A trailer's nose rests on a short tower on the deck of a tracked mover. This part joins the tower to the deck, and must come off again for repair.

Measure x across from the middle of the deck's channel. The channel is 93 mm wide and 4.5 mm high, under aluminium lips that leave an opening of 78 mm. The deck below it is hollow between x = −42.5 and 42.5. Two 4 mm pins, at x = ±43.5, go down through the lips into the deck. The tower's bracket, 60 mm across and 54 mm fore and aft, is welded on in the middle.

The tower brings 2,943 N down, 2,600 N fore or aft, and up to 250 N m that tries to tip it fore and aft. Outdoors, all weathers. One per machine, 1,000 a year.

It is a plate that slides under the lips: S355 as drawn, 4 mm thick for the 4.5 mm slot, 92 mm wide, so each lip overlaps it by 7 mm. Laser cutting gives the whole shape, and it is zinc-plated after welding.

Its length of 72 mm answers the tipping. One half presses on the deck and the other pulls up on the lips, with 36 mm between their middles: 250 / 0.036 = 6.94 kN each. The load helps to hold it down, half of it on each, and the lips take the rest: 6.94 − 1.47 = 5.5 kN.

Across the hollow deck the load acts over 60 mm of an 85 mm span. If the foot bore it alone, that would be 1,471 × 27.5 / (72 × 4² / 6) = 211 MPa, well under S355's yield of 355 MPa.

Tipping asks more. One half of the foot then presses down with 6.94 + 1.47 = 8.41 kN, half of it on each side of the hollow. The bracket stiffens the middle, so the foot bends beside it, 12.5 mm from the hollow's edge. With half the foot's length at work, and no help from the deck, that is 4,205 × 12.5 / (36 × 4² / 6) = 548 MPa: half as much again as the yield. The deck helps in fact, in both cases, but here it would have to take over a third of the load, and no sum shows that it does. So S355 won't do: the foot must be cut from S700MC, which yields at 700 MPa, can be welded and plated too, and leaves the shape as it is.

Notches 4.3 mm wide, open at the side edges, take the pins. Being open, they forgive errors in the pins' spacing across the deck, yet hold the foot fore and aft. Each pin is cut at two planes: 2,600 / (4 × 12.6) = 52 MPa.

The model, in build123d:

```python
"""Tower foot."""

from build123d import *

FOOT_W = 92
FOOT_L = 72
FOOT_T = 4
FOOT_PIN_X = 43.5
FOOT_PIN_D = 4


def foot_face():
    with BuildSketch(mode=Mode.PRIVATE) as sketch:
        RectangleRounded(FOOT_W, FOOT_L, 2)
        with GridLocations(2 * FOOT_PIN_X + 4, 0, 2, 1):  # two notches take the pins at any pitch
            SlotCenterToCenter(5, FOOT_PIN_D + 0.3, mode=Mode.SUBTRACT)
    return sketch.face()


with BuildPart() as part:
    extrude(foot_face(), amount=FOOT_T)

result = part.part
```
